Where a hand-driven shaft leaves the gearbox of a winch, through a 32 mm hole in an 8 mm lid, something must hold its outer bearing and its seal and keep fingers and sleeves off the turning hexagon. Measured from the lid's inner face, the shoulder for the 6002 bearing (32 × 9 mm) lies 12 mm inside, and the shaft ends 52 mm outside; a crank hub 22 mm in diameter slides over the hexagon. The seal is 15 × 24 × 7 mm, the shaft needs 0.3 mm of end float, and the bearing carries about 0.5 kN. There is grease inside and rain outside; 450 a year.

One turned piece can do all three jobs and keep bearing and seal in line.

It goes in from inside the lid. A flange 42 mm across and 12 mm thick bears on the inner face, so thrust from the shaft cannot push it out, and a 32.04 mm seat presses into the hole.

The bearing sits in the flange, in a 31.98 mm bore 9.3 mm deep: 9 mm for the bearing and 0.3 mm for the float. Beyond it the bore is 24 mm. That size suits the seal, and it lets the 22 mm crank hub in with 1 mm all round. The seal's rubber is up to 0.3 mm oversize, and a square edge at the bearing's step would shave it as it is pressed in. So this bore starts with a lead-in that narrows from 24.6 to 24 mm over a length of 1 mm.

The guard is 65 mm long, of which 53 mm stand outside the inner face, 1 mm past the shaft's end. The shroud's wall is 3.8 mm. Aluminium is strong enough for 0.5 kN, turns quickly and takes the same paint as the gearbox.

The part in build123d (millimetres):

```python
"""Stub guard. Pressed through the lid from inside; it holds a bearing and a seal, and shrouds the hexagon.
z = 0 is the flange's inner end, 12 mm inside the lid's inner face; z runs outward."""

from build123d import *

CASE_DEPTH = 52
LID_T = 8
BEARING_D = 32
BEARING_W = 9
SEAL_D = 24
LEAD_IN_D, LEAD_IN_L = SEAL_D + 0.6, 1  # the seal's oversize rubber goes in from the bearing's side
BEARING_SEAT = BEARING_D - 0.02
GUARD_AT, GUARD_D, GUARD_FLANGE_D, GUARD_L = 40, 32, 42, 65
END_FLOAT = 0.3  # of each shaft between its bearings


def turned(*steps, on=Location(), mode=Mode.ADD):
    """Revolves an outline of (diameter, z) about z."""
    with BuildSketch(Plane(on * Plane.XZ.location)) as section:
        outline(*[(d / 2, z) for d, z in steps])
    revolve(section.sketch, Axis(on.position, Plane(on).z_dir), mode=mode)


def outline(*corners, mode=Mode.ADD):
    area = sum(a[0] * b[1] - b[0] * a[1] for a, b in zip(corners, corners[1:] + corners[:1]))
    Polygon(*(corners if area > 0 else corners[::-1]), align=None, mode=mode)


flange, seat = CASE_DEPTH - GUARD_AT, GUARD_D + 0.04
with BuildPart() as guard:
    turned((BEARING_D + 1, 0), (GUARD_FLANGE_D, 0), (GUARD_FLANGE_D, flange), (seat, flange), (seat, flange + LID_T), (GUARD_D - 0.4, flange + LID_T + 1), (GUARD_D - 0.4, GUARD_L - 1),
           (GUARD_D - 2.4, GUARD_L), (SEAL_D, GUARD_L), (SEAL_D, BEARING_W + END_FLOAT + LEAD_IN_L), (LEAD_IN_D, BEARING_W + END_FLOAT), (BEARING_SEAT, BEARING_W + END_FLOAT), (BEARING_SEAT, 0.5))

result = guard.part
```
